A fork truck lifts a 1,670 kg robot by four pockets, two along each side. Design one pocket; 800 are needed a year.

- It stands on the outer face of an upright steel plate, 196 mm long. Measure outward from that face, and up or down from the fork's axis.
- The fork is 125 wide and 50 thick. It enters lengthwise, lying flat.
- Two screw heads, 24 across and 16 high, stand on the plate 69 below the fork's axis, 58 to either side of the middle. They must stay free for a key.
- If the robot rocks, two pockets carry everything: 8.2 kN each, upward.
- Drivers miss; expect knocks at the mouth.

A closed tube guides the fork on all sides and needs no forming. Box tube 140 × 100 × 6, with its long side standing out from the plate, would leave an opening of 128 × 88. That is ample height for driving in, but only 1.5 a side for the fork's width: a driver cannot steer two forks that closely, and they would strike the mouths or jam. So the pocket is box tube 180 × 100 × 8 in S355, with its long side standing out; its opening of 164 × 84 leaves 19.5 a side.

The lower wall ends 50 below the fork's axis. The screw heads begin at 57, so they stay clear.

The fork may lift as far as 110 out from the plate. If upper and lower walls share the bending, each takes 8.2 × 0.11 / 2 = 0.45 kN m. A wall 196 long and 8 thick has a section modulus of 2,091 mm³, so it sees about 215 MPa, against a yield of 355. The tube is sawn to the plate's full 196, deburred, and welded on.

CAD program (build123d, mm):

```python
"""Fork pocket. Along x, z = 0 on its plate."""

from build123d import *

POCKET_SECTION = (180, 100)  # leaves a fork of 125 x 50 19.5 a side
POCKET_WALL = 8
POCKET_R = 20  # of cold-formed tube with this wall
POCKET_LENGTH = 196

with BuildPart() as part:
    with BuildSketch(Plane.YZ), Locations((0, POCKET_SECTION[0] / 2)):
        RectangleRounded(*POCKET_SECTION[::-1], POCKET_R)
        RectangleRounded(*[v - 2 * POCKET_WALL for v in POCKET_SECTION[::-1]], POCKET_R - POCKET_WALL, mode=Mode.SUBTRACT)
    extrude(amount=POCKET_LENGTH / 2, both=True)

result = part.part
```
